In a round air chamber, a fixed divider separates supply from exhaust. Design its rigid core. Datum: chamber axis and mid-width, divider along +y.

The chamber has a 49 mm bore, 20 mm width and 7 mm corners. Two 3 mm steel pins, held by both end walls at x = ±4.4, y = 16.3, hold the divider. A turning rubber sleeve, 23 mm in diameter and 1.5 mm thick, must seal against it. A soft seal with end buffers will be moulded over the core.

The vane stops 44 degrees either side of +y. Its ribs' faces stand 4.8 mm from the blade's middle at 8.5 mm radius and 2.4 mm at 20.5 mm; the stretch from 13 to 19.5 mm lands on the buffers. Air enters 22.5 degrees either side, through the bore and through the end walls at 20.5 mm radius.

Loads: 246 N from air at 10 bar, or 250 N from the landing vane. Make 3,000 a year.

The sleeve is rubber, so the core itself should touch it: a hard, smooth nose drags and wears less than another rubber face. The nose has a 2.2 mm radius and presses 0.35 mm into the sleeve. A polished slide in the mould forms it without draft or seam.

PBT-GF30, injection moulded, gives the stiffness. The core is 17.6 mm long, which leaves 1.2 mm at each end wall for the seal. A block 6 mm thick surrounds the pins. Its 3.05 mm holes are straight; with draft they would bear on the pins away from the walls, where the pins bend more.

Two wings back the buffers, set parallel to the vane's ribs where they land and reaching 2 mm past them. They fill only the middle 13 mm of the chamber's width, so air still passes at both ends. A 2.4 mm web carries the seal to the bore, and a 1.8 mm hole through the block ties it in.

CAD program (OpenSCAD, mm):

```openscad
// Divider core. A web, a block for the two pins, two wings, and the round nose on which the vane's sleeve runs.

$fn = 96;
eps = 0.001;

pin_sink = 0.3;  // lead-in where a pin goes in
chamber_d = 49;
chamber_w = 20;
chamber_corner = 7;
divider_pin_x = 4.4;
divider_pin_y = 16.3;
sleeve_d = 23;
web_inset = 1.2;
rib_inset = 4;
rib_root_y = 8.5;  // the ribs' height from the blade's middle
rib_root_h = 4.8;
rib_tip_h = 2.4;
band_w = 4.4;
sleeve_squeeze = 0.35;  // of a divider's hard, polished nose into the hub's sleeve
divider_web_t = 2.4;
divider_hole_d = 3.05;  // the holes are straight, so that they load the pins next to the walls
divider_boss_d = 6;
divider_anchor_d = 1.8;
buffer_from = 13;  // the stretch of the blade that lands on a divider's buffer
buffer_to = 19.5;
buffer_t = 1.5;
buffer_len = 13;
stop_gap = 0.02;
wing_margin = 2;  // a wing of the core backs each buffer, and reaches past it
wing_corner_r = 0.6;
draft = 1;
bore_draft = 0.5;
rib_tip_y = chamber_d / 2 - rib_inset;
rib_slope = (rib_root_h - rib_tip_h) / (rib_tip_y - rib_root_y);
nose_y = sleeve_d / 2 - sleeve_squeeze + band_w / 2;  // the middle of the nose's round
end_angle = 136;  // each way, where the vanes meet the buffers, which give about 1 degree more at 6 bar
half = chamber_w / 2 - web_inset;

function rib_height(y) = rib_root_h - rib_slope * (y - rib_root_y);

// In a divider: the point so deep under the face of a vane's ribs, y along its blade, at the end of the swing.
function stop_point(y, depth) =
    let (
        lean = atan(rib_slope),
        angle = 180 - end_angle,
        along = y + depth * sin(lean),
        h = rib_height(y) + stop_gap + depth * cos(lean)
    )
    [along * sin(angle) - h * cos(angle), along * cos(angle) + h * sin(angle)];

// These points and their mirror images in X.
function both_sides(side) =
    concat(side, [for (i = [len(side) - 1 : -1 : 0]) [-side[i][0], side[i][1]]]);

// The chamber's section drawn in by inset, with its round end outwards.
module blade_sketch(inset) {
    r = chamber_corner - inset;
    w = chamber_w - 2 * inset;
    offset(r = r) offset(delta = -r)
        translate([0, -w / 2]) square([chamber_d / 2 - inset, w]);
}

module web() {
    tip_t = divider_web_t / 2 - half * tan(draft);
    intersection() {
        translate([0, chamber_d / 2, 0]) rotate([90, 0, 0])
            linear_extrude(chamber_d / 2 - divider_pin_y)
                polygon([
                    [-tip_t, -half], [tip_t, -half], [divider_web_t / 2, 0],
                    [tip_t, half], [-tip_t, half], [-divider_web_t / 2, 0]
                ]);
        rotate([90, 0, 90])
            linear_extrude(2 * divider_web_t, center = true) blade_sketch(web_inset);
    }
}

module pin_block() {
    hull()
        for (x = [-divider_pin_x, divider_pin_x], side = [0, 1])
            translate([x, divider_pin_y, 0]) mirror([0, 0, side])
                cylinder(h = half, r1 = divider_boss_d / 2, r2 = divider_boss_d / 2 - half * tan(draft));
}

// The wings' outline drawn in by inset: sharp in front, round at the tips and the back.
module wing_section(inset) {
    front = divider_pin_y - divider_boss_d / 2;
    back = divider_pin_y + divider_boss_d / 2;
    p0 = stop_point(buffer_from, buffer_t);
    p1 = stop_point(buffer_to + wing_margin, buffer_t);
    slope = (p1[1] - p0[1]) / (p1[0] - p0[0]);
    outline = both_sides([
        [p0[0] + (front - p0[1]) / slope, front],
        p1,
        [p1[0] - (back - p1[1]) * slope, back]
    ]);
    hull() {
        offset(r = wing_corner_r) offset(delta = -wing_corner_r - inset) polygon(outline);
        intersection() {
            offset(delta = -inset) polygon(outline);
            translate([-chamber_d / 2, 0]) square([chamber_d, divider_pin_y]);
        }
    }
}

// The two wings, whose slanted faces carry the buffers.
module divider_wings() {
    hull() {
        linear_extrude(eps, center = true) wing_section(0);
        for (side = [0, 1])
            mirror([0, 0, side]) translate([0, 0, buffer_len / 2 - eps])
                linear_extrude(eps) wing_section(buffer_len / 2 * tan(draft));
    }
}

module nose() {
    translate([0, nose_y, 0]) cylinder(h = 2 * half, d = band_w, center = true);
}

module anchor_hole() {
    r = divider_anchor_d / 2;
    end_z = half + eps;
    end_r = r + end_z * tan(bore_draft);
    translate([0, divider_pin_y, 0])
        rotate_extrude()
            polygon([[0, -end_z], [end_r, -end_z], [r, 0], [end_r, end_z], [0, end_z]]);
}

module pin_hole() {
    r = divider_hole_d / 2;
    cylinder(h = 2 * (half + eps), r = r, center = true);
    for (side = [0, 1])
        mirror([0, 0, side]) translate([0, 0, half - pin_sink - eps])
            cylinder(h = pin_sink + 2 * eps, r1 = r - eps, r2 = r + pin_sink + eps);
}

difference() {
    union() {
        web();
        pin_block();
        divider_wings();
        nose();
    }
    anchor_hole();
    for (x = [-divider_pin_x, divider_pin_x])
        translate([x, divider_pin_y, 0]) pin_hole();
}
```
